Inside a robot's hollow lower arm, a lever passes a gear shaft's torque to a rod that moves the forearm. Distances are in mm from the arm's middle plane, all to one side.
- The shaft ends at 78, with a pilot of 25 that stands 5 proud. It has eight M8 screws on a 44 circle and four 6 mm pins on a 52 circle.
- From 64 to 78 the lever's hub turns inside a fixed ring with a bore of 72.5.
- The rod's eye covers the plane up to 22. Its pin, ground to 20.04, is pressed in 200 from the shaft's axis. The rod's middle lies at 10. It leans up to 70 degrees either way from square to the lever, and 71 at the stop.
- The arm's cheek begins at 51.
- Peak torque is 900 N m. At the end of travel a rubber block meets the lever's edge 160 from the axis with an estimated 17 kN.
- 100 a year.

The lever has to lie between the rod's eye at 22 and the cheek at 51. It is 22 thick, from 24 to 46, which leaves 2 and 5 free. From there a round hub of 68 reaches out to the shaft's face at 78. It clears the fixed ring by 2 or more.

The outline tapers from radius 36 at the hub to 25 at the pin. At peak torque a rod square to the lever pulls with 900/0.2 = 4.5 kN, which bends the lever beside the hub to about 45 MPa. At 70 degrees from square it pulls with 4.5/cos 70° = 13.2 kN. Of that, 12.4 kN runs along the lever, 25 beside its middle. This adds 8 MPa of tension and, with 12.4 x 25 = 310 N m, 57 MPa of sideways bending: about 110 MPa in all.

A hit on the block makes about 125 MPa beside the hub if the shaft alone drives the lever. But of its 17 x 160 = 2720 N m the drive gives 900, and up to 1820 can come from the forearm through the rod. Then 1820/0.2 x tan 71° = 26.4 kN runs along the lever and bends it sideways with 660 N m. Beside the pin, where it is 53 x 22, that makes 155 MPa, with 23 from the force itself and 22 from bending in its own plane: at most about 200 MPa.

Such shocks call for ductile iron, which yields at 250 MPa or more. Sand casting gives hub and lever in one piece, and both connecting faces are milled. The pin's bore is reamed to 20, for a press fit.

A sharp inner corner where the hub meets the lever could tear in casting and would raise the stress there. So it has a radius of 4, which ends at 50, short of the cheek. Round the lever's end, which is little wider than the hub, the radius runs out at the edge.

CAD program (CadQuery, mm):

```python
"""Crank. The origin lies on the shaft's axis in the arm's middle plane; the brief's distances run to -y."""

import math
import cadquery as cq

STOCK, DRAFT, LEAD = 3, 1.5, 0.5  # machining stock and draft of castings; lead-in chamfer
DRILL_POINT = 140


def polar(r, angle, about=(0, 0)):
    return about[0] + r * math.cos(math.radians(angle)), about[1] + r * math.sin(math.radians(angle))


def circle_of(pcd, count, first=0, about=(0, 0)):
    return [polar(pcd / 2, first + 360 * k / count, about) for k in range(count)]


CRANK = 200
ROD_Y = -10
ARM_FACE = 78
PILOT_D = 25
HUB_SCREWS = circle_of(44, 8, 22.5)
HUB_PIN, HUB_PINS, HUB_PIN_SEAT = (6, 32), circle_of(52, 4), 10
CRANK_IN = ROD_Y - 14
CRANK_OUT = ROD_Y - 36
HUB_R = 36
EYE_R = 25
ROOT_R, HUB_ROOT = 4, (34, 0.7 - CRANK_OUT)  # the radius between hub and lever, and the corner that it fills
CRANK_HUB = [(0, -CRANK_OUT - 4), (60, -CRANK_OUT - 4), HUB_ROOT, (33, ARM_FACE + STOCK), (0, ARM_FACE + STOCK)]  # half section; its foot slopes into the lever


def lever_outline(plane, by):
    """The outline around hub and eye, drawn in x and z and shrunk by this much."""
    hub_r, eye_r, eye = HUB_R - by, EYE_R - by, (CRANK, 0)
    tangent = math.degrees(math.acos((HUB_R - EYE_R) / CRANK))
    return (
        plane.moveTo(*polar(hub_r, -tangent))
        .lineTo(*polar(eye_r, -tangent, eye))
        .threePointArc((CRANK + eye_r, 0), polar(eye_r, tangent, eye))
        .lineTo(*polar(hub_r, tangent))
        .threePointArc((-hub_r, 0), polar(hub_r, -tangent))
        .close()
    )


def drafted(by, height):
    """The lever's cast body, which narrows by its draft towards -y."""
    base = lever_outline(cq.Workplane("XZ", origin=(0, CRANK_IN + STOCK, 0)), by)
    far = by + height * math.tan(math.radians(DRAFT))
    return lever_outline(base.workplane(offset=height), far).loft(ruled=True)


def turned(points):
    """A tool turned about z from its half section."""
    return cq.Workplane("XZ").polyline(points).close().revolve(360, (0, 0), (0, 1))


def drill_tip(d, depth):
    return 0, -depth - d / 2 / math.tan(math.radians(DRILL_POINT / 2))


# casting
hub = (
    cq.Workplane("XY")
    .polyline([(r, -h) for r, h in CRANK_HUB])
    .close()
    .revolve(360, (0, 0), (0, 1))
    .edges(cq.selectors.RadiusNthSelector(1))
    .fillet(ROOT_R)
    .intersect(drafted(0.5, ARM_FACE))  # keeps the foot within the lever's outline
)
crank = drafted(0, CRANK_IN + STOCK - CRANK_OUT).faces("<Y").edges().fillet(3).union(hub)

# inner face
crank = crank.cut(
    cq.Workplane("XY", origin=(-40, CRANK_IN, -40)).box(CRANK + 70, STOCK + 1, 80, centered=False)
)

# hub face
crank = crank.cut(
    cq.Workplane("XY", origin=(-36, -ARM_FACE - STOCK - 1, -36)).box(72, STOCK + 1, 72, centered=False)
)
hub_face = cq.Workplane("XZ", origin=(0, -ARM_FACE, 0))

# pilot
pilot_r = PILOT_D / 2
pilot = turned([(0, 0), (pilot_r + LEAD, 0), (pilot_r, -LEAD), (pilot_r, -6), (0, -6)])
crank = crank.cut(hub_face.pushPoints([(0, 0)]).eachpoint(pilot.val(), True))

# hub screws: M8, 18 deep, in 6.8 drill holes
tap_drill, tap_depth = 6.8, 18 + 3 * 1.25
screw = turned(
    [(0, 0), (4, 0), (4, -18), (tap_drill / 2, -18), (tap_drill / 2, -tap_depth), drill_tip(tap_drill, tap_depth)]
)
crank = crank.cut(hub_face.pushPoints(HUB_SCREWS).eachpoint(screw.val(), True))

# hub pins
pin_r = HUB_PIN[0] / 2
pin = turned([(0, 0), (pin_r, 0), (pin_r, -HUB_PIN_SEAT), drill_tip(HUB_PIN[0], HUB_PIN_SEAT)])
crank = crank.cut(hub_face.pushPoints(HUB_PINS).eachpoint(pin.val(), True))

# pin
crank = crank.cut(cq.Workplane("XZ", origin=(CRANK, CRANK_OUT, 0)).circle(20 / 2).extrude(-24))

result = crank
```
